A floor box beside a hospital table holds medical gas outlets and mains sockets. A gas leak must not reach the electrical contacts, so the box needs a wall between them.

Datum: the box's middle, y toward the back, heights from the underside of its base sheet.
- Inside width 442; base sheet's top at 2, lid's underside at 398. All are thin steel sheet.
- Gas hoses, 12 diameter, rise at y −55 through 22 mm holes in the base. The outlets lie in front of them.
- Socket bodies reach forward to y −30, and a cable opening in the base begins there too.
- Hoses and cables come up from the same floor duct.
- Vents for leaked gas are in the front part of one side.
- No load beyond handling; indoor air, wet cleaning outside.
- 60 a year.

The wall has to separate two spaces completely, so it is one plain sheet with no opening: 442 x 396, touching both sides, the base and the lid. Every lead and hose already has its own way through the base, so nothing needs to cross.

The sheet's edges only touch, and gas passes a touching edge. So after welding and painting all four get an unbroken bead of sealant, laid from the open back.

The sheet can't close the way round through the base, so I ask two things of the base's designer. Each hose leaves a ring 5 wide in its 22 mm hole, by which gas can sink into the floor duct and rise through the cable opening to the sockets. Each hole needs a rubber grommet that grips the 12 mm hose, with a lip no wider than 3. That clears the sheet by only 1, so the sheet is welded from the back too. A hose can also leak in the duct itself, and that gas too would rise through the cable opening. So the opening needs a cover plate, sealed to the base all round, with a gland for each cable; toward the sheet it may lap the base by 5 at most, which leaves 3.5 for the bead. Without grommets and cover plate, gas can still reach the sockets, however well the sheet is sealed, so both must be on the drawings before the box is made.

Its place is the real choice. The hoses end at y −49 and the socket bodies begin at −30. I put the sheet from −40 to −38.5. That leaves 9 to the hoses and 8.5 to the sockets, and 4 to the holes in the base. The vents then open only into the gas side.

It carries nothing, so 1.5 mm DC01 is enough. It is laser-cut flat and welds readily to sheet of the same kind.

The model, in CadQuery:

```python
"""Box partition. Keeps the gas outlets and their hoses apart from the sockets and their wires"""

import cadquery as cq

SKIN = 1.5
FLOOR_BOX = (445, 290, 400)

PARTITION = -40

# Welded from the back; after painting, all four edges are sealed from there
wall = (
    cq.Workplane("XY", origin=(0, PARTITION + SKIN / 2, 2))
    .box(FLOOR_BOX[0] - 2 * SKIN, SKIN, FLOOR_BOX[2] - 4, centered=(True, True, False))
)

result = wall
```
